At the closed end of a worm-gear housing, this cover must keep the oil in and hold the worm's bearing in place. Distances run outward from the middle of the worm. The bearing, a 6204 of 47 mm outside diameter, ends at 61 mm in a 47 mm bore; the shaft itself ends at 62 mm. The housing's machined face is at 66 mm, 74 mm across, with four M5 threads 11 mm deep on a 60 mm circle, and carries a 0.5 mm gasket. The worm pushes along its axis with up to 500 N either way. It stands outdoors, and 300 are wanted a year.

The cover is round and has one fitted surface, so it is turned from 6061 bar and painted outside.

A ring-shaped nose, 46.9 mm outside and 40 mm inside, stands 5.4 mm proud of the flange. With the gasket's 0.5 mm that puts its end at 61.1 mm, 0.1 mm off the bearing. The bearing can't wander, yet the screws clamp the gasket and not the balls. The nose touches only the outer ring, and inside it the shaft's end keeps 4.5 mm of room.

The flange is 72 mm across, so it stays inside the machined face, and 10 mm thick. An M5 x 20 screw then has 20 - 10 - 0.5 = 9.5 mm in the thread, short of its bottom. The worm's 500 N is 125 N a screw, which is little for M5. The outer edge has a 1 mm chamfer.

The part in CadQuery (millimetres):

```python
"""Blind cap. z = 0 is the flange's face on the gasket, 66.5 mm from the middle of the worm; z points outward."""

import cadquery as cq
from math import cos, radians, sin


def xy(r, angle):
    return r * cos(radians(angle)), r * sin(radians(angle))


def around(count, first=0):
    return [first + 360 / count * k for k in range(count)]


BARREL = 66
WORM_SHOULDER = 47
CAP_D = 72
CAP_T = 10
CAP_BOLTS = [xy(30, a) for a in around(4, 45)]
GASKET_T = 0.5

nose = WORM_SHOULDER + 14.1 - BARREL - GASKET_T

cap = cq.Workplane("XY").circle(CAP_D / 2).extrude(CAP_T).faces(">Z").edges().chamfer(1)
spigot = cq.Workplane("XY").circle(23.45).circle(20).extrude(nose)

result = (
    cap.union(spigot)
    .faces(">Z")
    .workplane(origin=(0, 0, CAP_T))
    .pushPoints(CAP_BOLTS)
    .hole(5.5, CAP_T)
)
```
